Between the foot plate and the body floor of a small wooden robot, midway between its two legs, a third upright is to support the floor's middle. The two 3 mm sheets are 31 mm apart and are held together by the screws of the legs. Each has a slot 9.2 mm long fore and aft and 3.2 mm wide, centred 12 mm behind the robot's middle. The foot plate also has an opening along its middle, 8 to 10 mm wide, from 20.5 mm in front of the robot's middle to 4 mm behind it. A motor hangs through the floor from 14 mm to one side, and its leads cross the middle more than 25 mm to the rear. The upright should bear 22 N from above, indoors; 20,000 a year are wanted.

Since the legs' screws already hold the two sheets together, this piece needs no screw of its own: it is trapped once the foot plate is on. Laser-cut 3 mm plywood fits the slots directly and needs no tool.

The body is 31 mm high, so that its shoulders meet both sheets, and runs from 8 mm in front of the middle to 17 mm behind it. That leaves the leads' way free. One 9 mm tab at each end, 3 mm long with bevelled corners, enters its slot with 0.2 mm of play. The tabs have no relief slits, as they only locate.

A window 17 × 16 mm leaves 4 mm of wood at the front, rear and top and 11 mm below. The two uprights beside it carry 22 N on 2 × 4 × 3 = 24 mm², or 0.9 MPa. The front one stands over the foot plate's opening, with its middle 10 mm from the opening's rear edge, so the 11 mm of wood below the window must carry it like a bracket. Even with all 22 N on that upright, this wood bends with 22 × 10 / (3 × 11² / 6) = 3.6 MPa, which plywood bears easily.

The model, in OpenSCAD:

```openscad
// Centre brace, drawn lying flat: x runs to the rear from the robot's middle, y up from the foot plate's top face.

$fn = 96;

PLY = 3;
TAB = 9;
TAB_LEAD = 0.5;
LEG_H = 31;
DECK_R = 1;
LEG_FRONT = -8;
LEG_TAB_Y = 12;
// its rear edge, and the wood left round and under its window
BRACE_REAR = 17;
BRACE_RAIL = 4;
BRACE_SILL = 11;

eps = 0.01;

module tabs(places, width = TAB) {
    w = width / 2;
    top = PLY - TAB_LEAD;
    for (p = places)
        translate([p[0], p[1]])
            rotate(p[2])
                polygon([
                    [-w, -eps], [w, -eps], [w, top],
                    [w - TAB_LEAD, PLY], [TAB_LEAD - w, PLY], [-w, top]
                ]);
}

module window() {
    translate([LEG_FRONT + BRACE_RAIL, BRACE_SILL])
        offset(r = DECK_R)
            offset(delta = -DECK_R)
                square([BRACE_REAR - LEG_FRONT - 2 * BRACE_RAIL, LEG_H - BRACE_SILL - BRACE_RAIL]);
}

linear_extrude(height = PLY) {
    difference() {
        translate([LEG_FRONT, 0])
            square([BRACE_REAR - LEG_FRONT, LEG_H]);
        window();
    }
    tabs([[LEG_TAB_Y, 0, 180], [LEG_TAB_Y, LEG_H, 0]]);
}
```
